Please design the floor of a robot's welded frame, 150 a year. Origin mid-robot, x left, y aft, mm.

- Cover around it: 477.6 × 571.6 inside, corners R78.8.
- Tyres Ø165 × 45 at x ±200, axle 46.5 above your top face, dropping 6.8; brakes Ø90 on that axle, x ±155 to ±175.
- Casters sweep R57 at (±140,-218), (±157,212). The front ones tilt with the drive wheels' rockers, which shifts them up to 3.4 along y at your plate.
- Lift posts, 1.1 kN and 150 N m together, Ø12 spigots: (±100, ±40).
- Ribs, 4 thick, tenons 24 long: along y at (±121.6, ±70), (±158.4, -131); along x at (±60, -121), (±60, 116). Wheel guard's tab, 23.4 × 2: (±194, 87.5).
- Ø14 screw heads dip at (±96, ±90).
- Belt access: x ±55, y ±95.
- M6 from below: (±140,0), (±140,±42), (±195,-129).
- M4 from below: (±226.8,±98), (±226.8,-175), (±109,273.8), (±70,-273.8).
- M4 into the plate: (±72,-235), (±72,-175), (205,112), (135,112), (-184,96), (-146,134), (±64,±70), (±206,-100), (±182,-100), (±66,-19), (-76,-55), (-76,-37).
- Speaker (-165, 115); bumper lead (-103, 257).
- Battery tray, 189 × 128, welded on at (0, 190).

Nearly everything here is a hole in a flat sheet, so I laser-cut it from 4 mm S235, which welds to the ribs and takes M4 threads directly.

The outline is 476 × 570 mm with 78 mm corners, 0.8 mm inside the cover. The wheel wells are 57 × 152 mm, which leaves about 8 mm ahead of and behind a level tyre for its drop. Smaller openings that run into them let the brakes dip. The caster holes are 122 mm across, 4 mm clear of the sweep; the front casters' tilt takes up to 3.4 mm of that, and their holes leave a rim of only 6 mm. The 120 × 90 mm opening under the battery tray takes out 0.3 kg.

The mortises are 0.2 mm over the tenons, so the ribs locate themselves for welding. The four post holes are laser-cut at 10 mm and bored to the 12 mm drawn, in one setting after welding, because heat moves them and a reamer would only follow the moved holes. The posts stand about 22 mm inside the long ribs, so the load bends the plate over a short lever. The larger openings get a 0.3 mm chamfer underneath, where hands reach in.

The part in FreeCAD (millimetres):

```python
"""Base plate. Z runs up from its underside."""

import math
import FreeCAD as App
import Part
from FreeCAD import Vector

WIDTH = 480
LENGTH = 574
CORNER_R = 80
SIDES = (1, -1)  # left, right


def both(*spots):
    """Each spot on the left and on the right."""
    return [(side * x, *rest) for x, *rest in spots for side in SIDES]


def grid(dx, dy, about=(0, 0)):
    return [(about[0] + i * dx / 2, about[1] + j * dy / 2) for j in (-1, 1) for i in SIDES]


def shifted(spots, x, y):
    return [(x + u, y + v) for u, v in spots]


def circle(d, count, start=0):
    turns = [math.radians(start + 360 * k / count) for k in range(count)]
    return [(d / 2 * math.cos(t), d / 2 * math.sin(t)) for t in turns]


BREAK, LEAST_RIM = 0.3, 50  # chamfer on the underside, round each rim of this length or more
SKIN_T = 1.2
SHEET_T = 2
FRAME_T = 4
CLEAR = {3: 3.4, 4: 4.5, 5: 5.5, 6: 6.6, 8: 9}  # ISO 273
HALF_W, HALF_L = WIDTH / 2, LENGTH / 2
INNER_X = HALF_W - SKIN_T
INNER_Y = HALF_L - SKIN_T
TRACK = 400
WHEEL_WELL, WHEEL_WELL_X = (57, 152), 198.5
CASTER_X, CASTER_Y, BRIDGE_X, BRIDGE_Y = 140, 218, 157, 212  # swivels of the front and the rear casters
CASTERS = both((CASTER_X, -CASTER_Y), (BRIDGE_X, BRIDGE_Y))
CASTER_WELL = 122
ROCKER_W = 30
PIVOT_Y = -120
BUSH_FLANGE = 1
FORK_HALF = ROCKER_W / 2 + BUSH_FLANGE + 0.4  # 0.4 end play a side
LUG_TENON = -11
RIB_X, LUG_X = CASTER_X - FORK_HALF - FRAME_T, CASTER_X + FORK_HALF  # inboard faces
CROSS_RIBS_Y = (-121, 116)
TENON_L, RIB_TENONS, CROSS_TENONS = 24, (-70, 70), (-60, 60)
WHEEL_GUARD_X = 194
WHEEL_GUARD_Y = 87.5
WHEEL_GUARD_SCREWS = both((12, -100))
BUFFERS = both((CASTER_X, 0))
SPRING_SPOTS = [(0, -42), (0, 42)]
SPRING_POSTS = [spot for centre in BUFFERS for spot in shifted(SPRING_SPOTS, *centre)]
AXLE_END = CASTER_X - ROCKER_W / 2 - TRACK / 2
BRAKE_BACK = AXLE_END + ROCKER_W
TABLE_POSTS = grid(200, 80)
POST_PILOT = 12
GUIDE_X = 96
GUIDE_Y = 90
GUIDES = grid(2 * GUIDE_X, 2 * GUIDE_Y)
SWITCH_FOOT_SCREWS = [(-16, -9), (-16, 9)]
BELT_BRACKET_AT = (-60, -46)
GUARD_SCREWS = grid(128, 140)
TAB_HOLE = 12
SHELL_TABS = [*both((INNER_X, -98), (INNER_X, 98)), *both((109, INNER_Y))]
APRON_TABS = [*both((INNER_X, -175)), *both((70, -INNER_Y))]
HOOD_POSTS = both((195, -129))
BATTERY = (184, 144, 125)
BATTERY_FRONT = CROSS_RIBS_Y[1] + FRAME_T / 2
BATTERY_Y = BATTERY_FRONT + BATTERY[1] / 2
WHEEL_DRIVER_Y = -205
WHEEL_DRIVER_SCREWS = grid(144, 60)
HUB_PLUG_X = 56
P_CLIP_REACH = 10
P_CLIP_Y = -19
P_CLIP_SCREWS = both((HUB_PLUG_X + P_CLIP_REACH, P_CLIP_Y))
CONVERTER_AT = (170, 112)
CONVERTER_SCREWS = both((35, 0))
SPEAKER_AT = (-165, 115)
SPEAKER_SCREWS = [(-19, -19), (19, 19)]
SOUND_HOLE, SOUND_HOLES = 7, shifted([(0, 0), *circle(24, 6)], *SPEAKER_AT)
BUMPER_LEAD_AT = (-103, 257)
BUMPER_LEAD_HOLE = 10


def block(size, x=0, y=0, z=0, r=0):
    """A box standing on a point, with rounded upright edges."""
    box = Part.makeBox(*size, Vector(x - size[0] / 2, y - size[1] / 2, z))
    if r:
        box = box.makeFillet(r, [e for e in box.Edges if e.BoundBox.ZLength > size[2] / 2])
    return box


def holes(d, spots):
    return [Part.makeCylinder(d / 2, FRAME_T, Vector(x, y, 0)) for x, y in spots]


def rims(face):
    """The edges of a plate's outline, and of all openings but its small holes."""
    return [edge for wire in face.Wires if wire.Length >= LEAST_RIM for edge in wire.Edges]


def outline(inset, height, y=0, z=0):
    """The body's plan, set in all round."""
    return block((WIDTH - 2 * inset, LENGTH - 2 * inset, height), 0, y, z, CORNER_R - inset)


def tab_screw(x, y):
    """The screw of a skirt tab, in from the wall."""
    if abs(y) == INNER_Y:
        return (x, y - math.copysign(TAB_HOLE, y))
    return (x - math.copysign(TAB_HOLE, x), y)


SKIRT_SCREWS = [tab_screw(*tab) for tab in SHELL_TABS + APRON_TABS]
BASE_FEET = [*shifted(WHEEL_DRIVER_SCREWS, 0, WHEEL_DRIVER_Y), *shifted(CONVERTER_SCREWS, *CONVERTER_AT), *shifted(SPEAKER_SCREWS, *SPEAKER_AT)]
WHEEL_GUARD_FEET = both(*shifted(WHEEL_GUARD_SCREWS, WHEEL_GUARD_X, 0))

mortise = (FRAME_T + 0.2, TENON_L + 0.2)
openings = []
for x, y in both((WHEEL_WELL_X, 0)):
    openings.append(block((*WHEEL_WELL, FRAME_T), x, y, r=6))
for x, y in both((TRACK / 2 + BRAKE_BACK + 18, 0)):
    openings.append(block((40, 50, FRAME_T), x, y, r=6))  # the brake dips here as the rocker swings
openings.append(block((120, 90, FRAME_T), 0, BATTERY_Y, r=15))
openings.append(block((110, 190, FRAME_T), r=20))  # reaches the belt
for x, y in both(*[(RIB_X + FRAME_T / 2, y) for y in RIB_TENONS], (LUG_X + FRAME_T / 2, PIVOT_Y + LUG_TENON)):
    openings.append(block((mortise[0], mortise[1], FRAME_T), x, y))
for x, y in [*[(x, y) for x in CROSS_TENONS for y in CROSS_RIBS_Y], *both((WHEEL_GUARD_X, WHEEL_GUARD_Y + (SHEET_T - mortise[0]) / 2))]:
    openings.append(block((mortise[1], mortise[0], FRAME_T), x, y))
openings += holes(CASTER_WELL, CASTERS)
openings += holes(BUMPER_LEAD_HOLE, [BUMPER_LEAD_AT])
openings += holes(16, GUIDES)
openings += holes(POST_PILOT, TABLE_POSTS)
openings += holes(CLEAR[6], HOOD_POSTS + BUFFERS + SPRING_POSTS)
openings += holes(CLEAR[4], SKIRT_SCREWS)
openings += holes(SOUND_HOLE, SOUND_HOLES)
openings += holes(4, BASE_FEET + GUARD_SCREWS + WHEEL_GUARD_FEET + P_CLIP_SCREWS + shifted(SWITCH_FOOT_SCREWS, *BELT_BRACKET_AT))

plate = outline(2, FRAME_T).cut(openings)
underside = min(plate.Faces, key=lambda face: face.CenterOfMass.z)
plate = plate.makeChamfer(BREAK, rims(underside))
sink_r = SOUND_HOLE / 2 + BREAK
plate = plate.cut([Part.makeCone(sink_r, 0, sink_r, Vector(x, y, 0)) for x, y in SOUND_HOLES])

result = plate
Part.show(result)
```
